An air cylinder stands off from a vacuum valve's bonnet, and this part is the column between them. It surrounds the bellows and must let the operator see the stroke.

Heights are from the bonnet's outer face. At each end a ring takes the column in a socket, 50.9 mm in diameter and 4.5 mm deep; the sockets' floors lie at 1.5 and 88.5 mm. Inside, a fixed pilot 45.94 mm across reaches up to 4 mm, and above it a 44 mm bellows moves. A 3 mm indicator wire sticks out sideways from the stem and travels from 29.1 mm (shut) to 62.5 mm (open). A nameplate, 44 mm high and 124° round, is centred at 36 mm, 104° from the wire.

The cylinder pulls or pushes along the axis with up to 1,710 N (0.55 MPa on a 63 mm piston). The column stands in air, next to a body baked at 150 °C. We build 400 valves a year.

A stock tube does this job almost as bought: 304, 50.8 mm outside with a 1.6 mm wall. It is sawn to 87 mm, the distance between the socket floors, and brazed into both rings. Such tube is sold to about ±0.25 mm on its outside, though, so it may not enter a 50.9 mm socket, or may sit too loosely in it for the braze. Both ends must therefore be turned to 50.5 mm over a length of 5 mm, just under the narrowest tube, and the rings' sockets bored to 50.6 mm. The tube's 47.6 mm inside leaves the bellows 1.8 mm all round.

One slot is milled for the indicator wire. It is 10 mm wide, so the 3 mm wire has 3.5 mm on each side and does not rub. It is 74 mm long, more than the 36.4 mm that the wire sweeps, and ends 2 mm short of each socket, so the brazed ends remain full rings. A 9.5 mm side hole stands at 90° to it.

The wall is weakest where slot and side hole lie at the same height. About 216 mm² remains there, and 1,710 N gives 8 MPa on average. The nameplate's area is left plain.

The part in build123d (millimetres):

```python
"""Standpipe. z = 0 is its lower end, 1.5 mm above the bonnet's outer face.

Sizes named _Y count from the axis of the valve's bore, 217 mm below that face.
"""

from build123d import *

FLANGE_Y, FLANGE_T, BONNET_T = 199.5, 8, 9.5
BONNET_Y = FLANGE_Y + FLANGE_T
BONNET_TOP_Y = BONNET_Y + BONNET_T
RING_T = 6
RING_SOCKET = 4.5
PIPE_D, PIPE_WALL, PIPE_TOP_Y = 50.8, 1.6, 307
PIPE_Y = BONNET_TOP_Y + RING_T - RING_SOCKET
PIPE_L = PIPE_TOP_Y - RING_T + RING_SOCKET - PIPE_Y
SLOT_Y, SLOT_L, SLOT_W = 262, 74, 10
SIDE_HOLE_Y, SIDE_HOLE_D = 286, 9.5
UP = (Align.CENTER, Align.CENTER, Align.MIN)
CUT = Mode.SUBTRACT


def barrel(d, z0, z1, mode=Mode.ADD):
    """A cylinder along z at each current location."""
    with Locations((0, 0, min(z0, z1))):
        Cylinder(d / 2, abs(z1 - z0), align=UP, mode=mode)


def cross_hole(d, length, start, way):
    with Locations(Plane(start, z_dir=way)):
        barrel(d, 0, length, CUT)


def make_sleeve(outer, inner, length):
    with BuildPart() as sleeve:
        barrel(outer, 0, length)
        Hole(inner / 2)
    return sleeve.part


with BuildPart() as pipe:
    add(make_sleeve(PIPE_D, PIPE_D - 2 * PIPE_WALL, PIPE_L))
    with BuildSketch(Plane.YZ):
        with Locations((0, SLOT_Y - PIPE_Y)):
            SlotOverall(SLOT_L, SLOT_W, rotation=90)
    extrude(amount=PIPE_D, mode=CUT)
    cross_hole(SIDE_HOLE_D, PIPE_D, (0, 0, SIDE_HOLE_Y - PIPE_Y), (0, -1, 0))

result = pipe.part
```
